- Output end of a robot's leg drive, 360 N m peak. It joins the link, output bearing, gear set and motor housing.
- Datum: mounting face; depth counts into the drive.
- Link: 178 mm bore, eight M5 screws on 194 mm.
- Crossed roller bearing 90 x 106 x 8, at depth 5.5 to 13.5. A ring gear's face clamps its outer ring.
- Ring gear: 124 mm outside, nine M4 threads on 115 mm, three 5 mm pins between them. It reacts 338 N m.
- Shaft seal, 102 mm outside and 4 mm wide, in front of the bearing.
- Motor housing: 204 mm flange at depth 2, 181 mm bore. Both rotor bearings must stand in line, so no play here.
- Up to two cables, one of 8 mm and one of 5 mm, pass the flange's edge side by side.
- 40 a year.

Everything here is concentric, so I turn it from 7075-T6 and drill it afterwards.

The bearing seat and the 181.09 mm spigot are turned together. The spigot is 0.09 mm tight in the motor housing, which goes on warm, and so the two rotor bearings line up.

The bearing seat is 7.8 mm deep for an 8 mm ring. The ring stands out by 0.2 mm, and the gear is sure to clamp it. A short 124 mm bore centres the gear.

Round the bearing the wall is 10.5 mm thick, because screws and pins run through it. The pins carry 338 / (3 x 0.0575) = 1.96 kN each and have 2 mm of metal inside them. From there to the rim a 3.5 mm web is enough.

The flange is 2 mm thick, as the link and the motor housing clamp it between them. Two countersunk M2 screws keep the housings together before that. A notch 20 mm wide lets the cables past.

The part in OpenSCAD (millimetres):

```openscad
// Large front housing. Carries the seal, the output bearing and the ring gear, which presses that bearing's outer ring.
// Its spigot is turned with the bearing's seat and is tight in the rear housing, so that both rotor bearings stand in line.
// z = 0 is the mounting face and the output is toward +z, so a depth into the drive is a negative z.

$fn = 96;
eps = 0.01;

lead_in = 0.4;
retained = 0.03;
nip = 0.2;  // a clamped bearing ring stands so far out of its seat, which is more than its width may lack

body = 184;
wall = 1.5;
flange = 204;
roller = [90, 106, 8];
seal = 102;
gear = 124;

// Circle, thread and count
bolts = [194, 5, 8];
gear_bolts = [115, 4, 9];
gear_screw = 16;
gear_dowels = [5, [0, 120, 240]];

// Clearance and head diameters
bolt_clear = 5.5;
gear_bolt_clear = 4.5;
gear_bolt_head = 7;
tie_clear = 2.4;

tie = 2;
tie_sunk = 0.1;
sink = 1.12 * tie + tie_sunk;
cable_pair = 5;  // two cables pass a large drive's flange, so far to either side

register = body - 6;
cavity = body - 2 * wall;
boss = gear + 3;
play = 0.15;   // of the register in its link
tight = 0.09;  // of the spigot in the rear housing, which goes on warm; both are turned to IT7, so none is loose
spigot = cavity + tight;
bearing = roller[1] + retained;

z_lip = 3;
z_nose = -1.5;
z_rim = -2;
z_flange = -5;
z_roller = -5.5;
z_gear = z_roller - roller[2];
z_ears = z_gear - gear_bolts[1] - 1;
z_gear_head = z_ears + gear_screw;
z_step = z_gear + nip;
z_end = z_gear - 2.5;

// The (radius, z) corners of a profile of [diameter, z] or [diameter, z, chamfer].
function corner(p) = [p[0] / 2, p[1]];
function chamfered(profile) = let (n = len(profile)) [
    for (k = [0 : n - 1])
        let (
            p = corner(profile[k]),
            beside = [corner(profile[(k + n - 1) % n]), corner(profile[(k + 1) % n])]
        )
        each len(profile[k]) > 2
            ? [for (q = beside) p + (q - p) / norm(q - p) * profile[k][2]]
            : [p]
];

front_housing_profile = [
    [seal, z_nose, lead_in],
    [register - 4, z_nose],
    [register - 4, z_lip],
    [register - play, z_lip, lead_in],
    [register - play, 0],
    [flange, 0],
    [flange, z_rim],
    [spigot, z_rim],
    [spigot, z_flange, 0.3],
    [boss, z_flange],
    [boss, z_end],
    [gear, z_end, lead_in],
    [gear, z_step],
    [bearing, z_step, lead_in],
    [bearing, z_roller],
    [seal, z_roller]
];

// Evenly spaced angles, half a step off the X axis.
function polar(count) = [for (k = [0 : count - 1]) (k + 0.5) * 360 / count];

// Two screws between the mounting holes clock both housings and keep them together.
tie_angles = [360 / bolts[2], 360 / bolts[2] + 180];

module at_angles(circle_d, angles) {
    for (a = angles)
        rotate([0, 0, a]) translate([circle_d / 2, 0, 0]) children();
}

module hole(d, z0, z1) {
    translate([0, 0, z0]) cylinder(d = d, h = z1 - z0);
}

module oblong(x0, x1, y0, y1, r) {
    translate([x0 + r, y0 + r])
        offset(r = r) square([x1 - x0 - 2 * r, y1 - y0 - 2 * r]);
}

module cable_notch() {
    translate([0, 0, z_rim - eps])
        linear_extrude(height = -z_rim + 2 * eps)
            oblong(body / 2 + 0.5, flange / 2 + 6, -cable_pair - 5, cable_pair + 5, 5.2);
}

difference() {
    rotate_extrude($fn = 360) polygon(chamfered(front_housing_profile));

    at_angles(bolts[0], polar(bolts[2]))
        hole(bolt_clear, z_rim - eps, eps);

    at_angles(gear_bolts[0], polar(gear_bolts[2])) {
        hole(gear_bolt_clear, z_gear, z_nose + eps);
        hole(gear_bolt_head + 0.5, z_gear_head, z_nose + eps);
    }

    at_angles(gear_bolts[0], gear_dowels[1])
        hole(gear_dowels[0], z_gear, z_nose + eps);

    at_angles(bolts[0], tie_angles) {
        hole(tie_clear, z_rim - eps, eps);
        translate([0, 0, -sink]) cylinder(r1 = 0, r2 = sink + eps, h = sink + eps);
    }

    cable_notch();
}
```
